In a home-built screw actuator for a rover's arm, one piece has to join the gear motor, its bracket, the screw's thrust bearing and the outer barrel in line.

Distances from the gearbox's face:
- Gearbox nose: M14 x 1, to 10 mm. A 2 mm steel bracket with a 14.3 mm hole sits over it and must be clamped.
- Shaft coupling: 11.5 mm in diameter, 11 to 31 mm, turning. Its set screw at 18 mm must be reached with a key.
- Ball bearing: 15 mm outside, 32 to 37 mm. A threaded ring, M16 x 1, holds it from 37 to 42 mm.
- Barrel: 18.5 mm bore, 22.2 mm outside, starting at 10 mm. It has two opposite 3.4 mm holes at 26 mm and must come off for greasing.
- Thrust: 100 N either way.
- Four a year.

Everything here is round and on one axis, so it is a turned piece, in aluminium 6061-T6 because it has to hold four threads.

The M14 x 1 thread goes onto the gearbox's nose and clamps the bracket as a nut would. A 30 mm foot spreads that pressure and runs at 45° into a 24 mm collar. The barrel butts on the collar and slides over an 18.4 mm spigot that ends at 42 mm.

Inside, a 13 mm bore clears the coupling by 0.75 mm all round. It opens to 15 mm for the bearing, and the step takes thrust toward the motor: 100 N on 44 mm² is 2.3 MPa. The M16 x 1 thread beyond takes the ring for thrust the other way, with 1.2 mm of wall left outside it.

A 4 mm hole at 18 mm lets the key in once the barrel is off. Two M3 threads at 26 mm hold the barrel, in 2.7 mm of wall.

CAD program (CadQuery, mm):

```python
"""Barrel socket."""

import cadquery as cq

NOSE_D = 14
NOSE_L = 10
SHEET_T = 2
BARREL_D = 22.2
BARREL_BORE = 18.5
BARREL_START = 10
BARREL_SCREWS = 26
BEARING_START = 32
THRUST_D, THRUST_W = 15, 5  # ball bearing 696
KEEPER_D = 16
KEEPER_L = 5
GRUB_AT = 18

EDGE = 0.3
BEARING_END = BEARING_START + THRUST_W
KEEPER_END = BEARING_END + KEEPER_L
SOCKET_COLLAR_D, SOCKET_BLEND, SOCKET_LIP = 24, 3, SHEET_T + 1  # the collar blends into the foot at 45 degrees

collar_r = SOCKET_COLLAR_D / 2
foot_r = collar_r + SOCKET_BLEND
barrel_r = (BARREL_BORE - 0.1) / 2

outside = [
    (foot_r - EDGE, SHEET_T),
    (foot_r, SHEET_T + EDGE),
    (foot_r, SOCKET_LIP),
    (collar_r, SOCKET_LIP + SOCKET_BLEND),
    (collar_r, BARREL_START),
    (barrel_r, BARREL_START),
    (barrel_r, KEEPER_END - EDGE),
    (barrel_r - EDGE, KEEPER_END),
]
inside = [
    (KEEPER_D / 2, KEEPER_END),
    (KEEPER_D / 2, BEARING_END),
    (THRUST_D / 2, BEARING_END),
    (THRUST_D / 2, BEARING_START),
    ((NOSE_D - 1) / 2, BEARING_START),
    ((NOSE_D - 1) / 2, NOSE_L + 1),
    (NOSE_D / 2, NOSE_L + 1),
    (NOSE_D / 2, SHEET_T),
]

socket = cq.Workplane("XZ").polyline(outside + inside).close().revolve(360, (0, 0, 0), (0, 1, 0))

# way for the coupling's key
key_way = cq.Workplane("XZ").center(0, GRUB_AT).circle(4 / 2).extrude(-BARREL_D)

# M3, for the barrel
screws = cq.Workplane("YZ").center(0, BARREL_SCREWS).circle(3 / 2).extrude(BARREL_D, both=True)

result = socket.cut(key_way).cut(screws)
```
